- A rib for the outer wing of a 20 m UAV, 4.9 m from the middle. It ties the skins to the main spar in front and the flap's spar behind.
- Measured from the main spar's centre: web 9.5 thick; caps reach 30 aft, with 124.5 clear between them.
- The wing's surface lies 88 above and below that centre at the spar. At the flap spar's front face, 420 aft, it lies 7 above and 55 below. Skins are 1.2 thick.
- Four stringers, 28 high and 20 wide, are bonded to the upper skin 80, 152, 228 and 304 aft. The lower skin has none.
- A cable loom runs along the wing just behind the spar and must be threaded through.
- Air load about 1.7 kN at 2.5 g. 48 a year, half of them for each wing.

With only 48 a year and a contour that fits one station of a tapering wing, I want no tool at all. The rib is laser-cut from 6.35 mm 6061-T6 plate. It is flat and symmetrical through its thickness, so the same piece serves left and right.

Its nose steps in between the spar's caps and is bonded to the web, which gives a joint about 124 mm high. The upper edge has four notches with 1.5 mm of room round the stringers, open upward so that the finished skin can be lowered on. The lower edge runs unbroken.

The loom gets a 44 mm hole at mid-height, 45 mm behind the spar's centre. Behind it two lightening holes of about 85 and 40 mm follow the falling depth. They are set down from the middle, because the notches already weaken the top. A third hole would come out under 20 mm, so I leave it out.

The model, in CadQuery:

```python
"""Wing rib C.

x runs aft from the aircraft's nose tip and z up from the ground: the main spar's centre lies at x 4360, z 1637. The plate's middle is at y 0.
"""

import math
import cadquery as cq

UPPER, LOWER = 1, -1
SKIN = 1.21
WEB = 4.76
PLATE = 6.35
LUG = 9.53
BOND = 0.1
CABLE_HOLE = 44
SPAR_X = 4360
KINK_Y = 2300
JOINT_Y = 2900
TIP_Y = 9945
WING = ((JOINT_Y, 1600, 210, 5095, 1540), (TIP_Y, 1732, 92, 4750, 1703))  # y, middle and thickness at the spar, x and z of the trailing edge
PANEL_Y = (JOINT_Y, 5830)  # joints of the skins
RIB_Y = 4875
DROOP = 7  # of the trailing edge
CAP_W, CAP_T, CAP_LAYERS = 60, 8, 3  # the outer spar's caps
CAP_SINK = ((JOINT_Y, 0.8, 0.45), (TIP_Y, 0.8, 1.05))  # of the upper and the lower cap under the skin's crest, so that their edges meet it
STRINGER_W, STRINGER_H, STRINGER_LIP, STRINGER_T = 20, 28, 10, 1.2
STRINGER_BED = ((KINK_Y, BOND), (PANEL_Y[1], 0.22))  # y, and the glue under them: thicker where the skin twists
BAY_STRINGERS = (0.19, 0.36, 0.54, 0.72)  # upper skin, between spar and flap
NOSE_R = 23
SURFACE_CHORD = 160
EDGE_T = 3.2
SPAR_GAP = 55
KNEE = 62
WEDGE = (NOSE_R - EDGE_T / 2) / SURFACE_CHORD
END_GAP = 12  # from a rib to the hinge bracket beside it
OUTER_FLAP_Y = (PANEL_Y[0] + END_GAP, PANEL_Y[1] - END_GAP / 2)


def sin(degrees):
    return math.sin(math.radians(degrees))


def cos(degrees):
    return math.cos(math.radians(degrees))


def spread(a, b, count):
    """count even steps from a to b, with both ends."""
    return [a + (b - a) * k / count for k in range(count + 1)]


def straight(rows, key):
    """The row at key, on a straight line between the two given rows."""
    first, last = rows
    t = (key - first[0]) / (last[0] - first[0])
    return [a + (b - a) * t for a, b in zip(first[1:], last[1:])]


def on_curve(corners, t):
    return tuple((1 - t) ** 3 * a + 3 * t * (1 - t) ** 2 * b + 3 * t * t * (1 - t) * c + t ** 3 * d for a, b, c, d in zip(*corners))


def where(corners, x):
    """The place on a cubic at which it reaches x."""
    low, high = 0, 1
    for _ in range(32):
        t = (low + high) / 2
        low, high = (t, high) if on_curve(corners, t)[0] < x else (low, t)
    return t


def level(runs, x):
    """The height of an aerofoil's surface at x."""
    corners = next((run for run in runs if x <= run[-1][0]), runs[-1])
    return on_curve(corners, where(corners, x))[1]


def piece_of(runs, x0, x1, count=14):
    """Points on an aerofoil's surface from x0 to x1."""
    return [(x, level(runs, x)) for x in spread(x0, x1, count)]


def wing_foil(y, way, out=0.0):
    """One surface of the section aft of the spar as two cubics: crest to knee, and straight to the tail."""
    mid, thick, tail_x, tail_z = straight(WING, y)
    back = SURFACE_CHORD + KNEE
    half = way * (EDGE_T / 2 + WEDGE * back)
    knee_x = tail_x - back * cos(DROOP) + half * sin(DROOP)
    knee_z = tail_z + back * sin(DROOP) + half * cos(DROOP)
    slope = (tail_z + way * EDGE_T / 2 - knee_z) / (tail_x - knee_x)
    reach = knee_x - SPAR_X
    crest_z = mid + way * (thick / 2 + out)
    knee_z += way * out * math.hypot(1, slope)
    middle = [(SPAR_X, crest_z), (SPAR_X + reach / 3, crest_z), (knee_x - reach / 3, knee_z - slope * reach / 3), (knee_x, knee_z)]
    return middle, [(x, knee_z + slope * (x - knee_x)) for x in spread(knee_x, tail_x, 3)]


def wing_hinge(y):
    tail_x, tail_z = straight(WING, y)[2:]
    return cq.Vector(tail_x - SURFACE_CHORD * cos(DROOP), y, tail_z + SURFACE_CHORD * sin(DROOP))


def cap_z(y, way, layers):
    """The face of an outer spar's cap that lies under so many layers."""
    mid, thick = straight(WING, y)[:2]
    return mid + way * (thick / 2 - SKIN - straight(CAP_SINK, y)[way < 0] - layers * (CAP_T + BOND))


def stringer_section():
    half = [(STRINGER_W / 2, 0), (STRINGER_W / 2, STRINGER_T), (STRINGER_T / 2, STRINGER_T), (STRINGER_T / 2, STRINGER_H - STRINGER_T), (STRINGER_LIP / 2, STRINGER_H - STRINGER_T), (STRINGER_LIP / 2, STRINGER_H)]
    return half + [(-y, z) for y, z in half[::-1]]


def stringer_plane(y, place):
    """Where a stringer's foot lies at y: x runs along it, and z into the wing."""
    bed = straight(STRINGER_BED, y)[0]

    def on_skin(y, place):
        x, z = on_curve(wing_foil(y, UPPER, -SKIN - bed)[0], place)
        return cq.Vector(x, y, z)

    along = (on_skin(y + 1, place) - on_skin(y - 1, place)).normalized()
    across = on_skin(y, place + 0.002) - on_skin(y, place - 0.002)
    return cq.Plane(origin=on_skin(y, place), xDir=along, normal=along.cross(across))


def stringer_notch(y, place):
    """The cut for a stringer; it is open straight up, the way the skin goes on."""
    plane = stringer_plane(y, place)
    corners = [plane.toWorldCoords((0, *p)) for p in stringer_section()]
    x0, x1 = min(p.x for p in corners) - 1.5, max(p.x for p in corners) + 1.5
    floor = min(p.z for p in corners) - 1.5
    return (
        cq.Workplane("XY", origin=((x0 + x1) / 2, 0, floor + 40))
        .box(x1 - x0, 2 * PLATE, 80)
        .edges("|Y")
        .fillet(2)
    )


def rear_spar_x(y, z):
    """Where the rear spar's front face lies."""
    start, end = (wing_hinge(hinge_y) for hinge_y in OUTER_FLAP_Y)
    way = (end - start).normalized()
    aft = cq.Vector(cos(DROOP), 0, -sin(DROOP))
    n = (aft - way * way.dot(aft)).normalized()
    at = start - n * (SPAR_GAP + WEB + BOND / 5)
    return min(at.x - (n.y * (y + k * PLATE / 2 - at.y) + n.z * (z - at.z)) / n.x for k in (-1, 1))


def inside_wing(y, way):
    return wing_foil(y, way, -SKIN - BOND - 0.06)


def spar_notch(y):
    """The corners of a rib's edge against the main spar, from the lower skin to the upper."""
    low, high = (cap_z(y, way, CAP_LAYERS) - way * 2 * BOND for way in (LOWER, UPPER))
    reach, web = SPAR_X + CAP_W / 2 + BOND, SPAR_X + LUG / 2 + BOND
    return [(reach, low), (web, low), (web, high), (reach, high)]


def mid_wing(x, y):
    return sum(level(wing_foil(y, way), x) for way in (UPPER, LOWER)) / 2


def cable_way(y):
    """Where the loom runs through the outer ribs, as x, z: beside the spar."""
    x = SPAR_X + 45
    return x, mid_wing(x, y)


def rib_holes(y, end):
    """A rib's lightening holes as x, z, diameter."""
    x, found = cable_way(y)[0] + 45, []
    while (size := round(level(inside_wing(y, UPPER), x + 50) - level(inside_wing(y, LOWER), x + 50) - 44)) > 24 and x + size < end - 25:
        found.append((x + size / 2, mid_wing(x + size / 2, y), size))
        x += size + 24
    return found


def under_stringers(x, z, size):
    """A lightening hole, drawn in at the top where stringers pass the rib."""
    less = STRINGER_H - 4
    return x, z - less / 2, size - less


y = RIB_Y

upper, lower = (inside_wing(y, way) for way in (UPPER, LOWER))
notch = spar_notch(y)
ends = [wing_hinge(y).x] * 2
for _ in range(4):
    ends = [rear_spar_x(y, level(foil, x)) for foil, x in zip((upper, lower), ends)]
top = piece_of(upper, notch[0][0], ends[0])
bottom = piece_of(lower, ends[1], notch[0][0])

rib = (
    cq.Workplane("XZ")
    .polyline([*notch, top[0]])
    .spline(top[1:], includeCurrent=True)
    .lineTo(*bottom[0])
    .spline(bottom[1:], includeCurrent=True)
    .close()
    .extrude(PLATE / 2, both=True)
)

for place in BAY_STRINGERS:
    rib = rib.cut(stringer_notch(y, place))

openings = [under_stringers(*opening) for opening in rib_holes(y, ends[1])]
for x, z, size in [(*cable_way(y), CABLE_HOLE), *openings]:
    if size > 20:
        rib = rib.cut(cq.Workplane("XZ").center(x, z).circle(size / 2).extrude(PLATE, both=True))

result = rib
```
